Design the shaft of a 200 W servo motor: 3000 r/min, 1.91 N·m peak. The customer's hub puts 245 N on it radially at +25 mm, and 74 N axially either way.

Positions are from the flange face, plus toward the free end:
- Hub: 11 h6, out to +30, with an M5 thread in the end. The hub must stop clear of a pilot ring that reaches +2.5.
- Lip seal for a 12 mm shaft: 0 to −5.
- Front bearing 15 × 35 × 11: −8 to −19, located both ways. A 15 mm circlip is available: groove 14.3 mm, 1.1 mm wide.
- Rotor core and two end rings, 16 mm bore, pressed on: −36 to −84.
- Rear bearing 12 × 32 × 10: −96 to −106.
- Encoder with a 6 mm hollow shaft: it seats at −112 on a ring up to 8 mm across, and an M3 screw in the shaft's end, reaching 8 mm in, pulls it on. The end is at −121.5.

12,000 a year.

Bending decides the front end. At the end of the seal land the load has a lever of 30.5 mm: 7.5 N·m on a 12 mm section is 44 MPa, modest for C45 even with the sharp corner. Torsion at peak adds only 6 MPa.

I turn it from 20 mm bar, so the collar between bearing and core is the bar's own size. The collar is the stop for both the front bearing and the first end ring. From there the diameters fall toward each end, so every part goes on from its own side.

The core's seat is knurled to 16.05 mm and grips the 16 mm bores. The bearing seats are ground 0.005 mm over, and the encoder's stub 0.02 mm under 6 mm so that it slides.

The step from 11 to 12 mm lies at +3.5, which stops the hub before it reaches the pilot ring. Chamfers of 0.4 mm lead the bearings, seal and encoder on.

The model, in build123d:

```python
"""Shaft."""

from math import radians, tan
from build123d import *

lead_in = 0.4
bearing_grip = 0.005                    # k5 under an inner ring
drill_point = 140
pitch_of = {2: 0.4, 2.5: 0.45, 3: 0.5, 5: 0.8}
flange_t = 7
front_bearing, front_bearing_z = (15, 35, 11), -8       # 6202
collar_z = front_bearing_z - front_bearing[2]
seal = (12, 22, 5)                      # DIN 3760
frame_length = 95
frame_rear_x = -flange_t - frame_length
rear_t = 4.5
rear_bearing = (12, 32, 10)
rear_bearing_z = 6
cover_spigot_h = 6
rear_end_z = -rear_t - cover_spigot_h
sheet_t, sheets, stack_x = 0.5, 80, -40
stack = sheets * sheet_t
core_bore = 16
ring_t = 4
shaft_d, shaft_out, shaft_step_z = 11, 30, 3.5      # a hub stops on the step, clear of the pilot ring
shaft_tap = (8, 10.5)                   # M5
seal_land_z, collar_d, knurl_grip, neck_d = -5.5, 20, 0.05, 15.5
clip_groove_w = 1.1
front_clip = (14.3, 1.7)
rear_bearing_x = frame_rear_x + rear_bearing_z
tail_d, stub_d, stub_length, stub_play = 8, 6, 9.5, 0.02
stub_tap, centre_d = (9.5, 11), 3.6     # M3 in a centre hole of 60 degrees
centre_depth = centre_d / 2 / tan(radians(30))
post_length = 10
leaf_t = 0.5
leaf_seat_z = 4.5
encoder_x = frame_rear_x + rear_end_z - post_length - leaf_t - leaf_seat_z
encoder_bearing = (10, 19, 5)
encoder_lip = 1.5
spacer_length = 2
pair_z = (encoder_lip, encoder_lip + encoder_bearing[2] + spacer_length)
encoder_clip_z = pair_z[1] + encoder_bearing[2]
encoder_nose_z = encoder_clip_z + 2
stub_x = encoder_x + encoder_nose_z
stub_end_x = stub_x - stub_length


def outline(points, plane=Plane.XY):
    """A closed sketch through (u, v) or (u, v, corner radius)."""
    with BuildSketch(plane) as sketch:
        with BuildLine():
            Polyline([p[:2] for p in points], close=True)
        make_face()
        for u, v, r in (p for p in points if len(p) == 3):
            fillet(sketch.vertices().sort_by_distance((u, v, 0))[0], r)
    return sketch.sketch


def half_section(points):
    """A sketch of (radius, z) to revolve about z."""
    return outline(points, Plane.XZ)


def tube_section(bore, outside, z0, z1):
    return half_section([(bore / 2, z0), (outside / 2, z0), (outside / 2, z1), (bore / 2, z1)])


def drilled(d, depth):
    """A blind hole with its point, from z = 0 down."""
    point = d / 2 / tan(radians(drill_point / 2))
    with BuildPart() as hole:
        revolve(half_section([(0, 0), (d / 2, 0), (d / 2, -depth), (0, -depth - point)]), Axis.Z)
    return hole.part


def tapped(d, thread, depth):
    """A blind thread and its core hole, from z = 0 down."""
    with BuildPart() as hole:
        add(drilled(d - pitch_of[d], depth))
        revolve(tube_section(0, d, -thread, 0), Axis.Z)
    return hole.part


def from_behind(points, z):
    return Locations([Location((u, v, z), (180, 0, 0)) for u, v in points])


def at_level(shapes, z):
    return shapes.filter_by_position(Axis.Z, z - 0.001, z + 0.001).filter_by(lambda s: s.bounding_box().size.Z < 0.01)


def shoulders(part, places):
    """The round edges at these (diameter, z)."""
    return [e for d, z in places for e in at_level(part.edges(), z).filter_by(GeomType.CIRCLE) if abs(2 * e.radius - d) < 0.001]


def shaft_steps():
    """(diameter, z at which it ends), from the free end back."""
    return [(shaft_d, shaft_step_z), (seal[0], seal_land_z), (front_bearing[0] + bearing_grip, collar_z),
            (collar_d, stack_x + ring_t), (core_bore + knurl_grip, stack_x - stack - ring_t), (neck_d, rear_bearing_x),
            (rear_bearing[0] + bearing_grip, rear_bearing_x - rear_bearing[2]), (tail_d, stub_x),
            (stub_d - stub_play, stub_end_x)]


def stepped(start, steps):
    """The half section of a shaft whose steps run down from z = start."""
    points = [(0, start)]
    for d, end in steps:
        points += [(d / 2, start), (d / 2, end)]
        start = end
    return half_section(points + [(0, start)])


steps = shaft_steps()
with BuildPart() as shaft:
    revolve(stepped(shaft_out, steps), Axis.Z)
    chamfer(shoulders(shaft, [(shaft_d, shaft_out), (steps[1][0], steps[0][1]), (steps[2][0], steps[1][1]),
                              steps[6], steps[8]]), lead_in)
    chamfer(shoulders(shaft, [steps[4]]), lead_in / 2)
    revolve(tube_section(front_clip[0], collar_d, front_bearing_z, front_bearing_z + clip_groove_w), Axis.Z, mode=Mode.SUBTRACT)
    with Locations((0, 0, shaft_out)):
        add(tapped(5, *shaft_tap), mode=Mode.SUBTRACT)
    # The thread for the encoder's centre screw
    revolve(half_section([(0, stub_end_x), (centre_d / 2, stub_end_x), (0, stub_end_x + centre_depth)]), Axis.Z, mode=Mode.SUBTRACT)
    with from_behind([(0, 0)], stub_end_x):
        add(tapped(3, *stub_tap), mode=Mode.SUBTRACT)

result = shaft.part
```
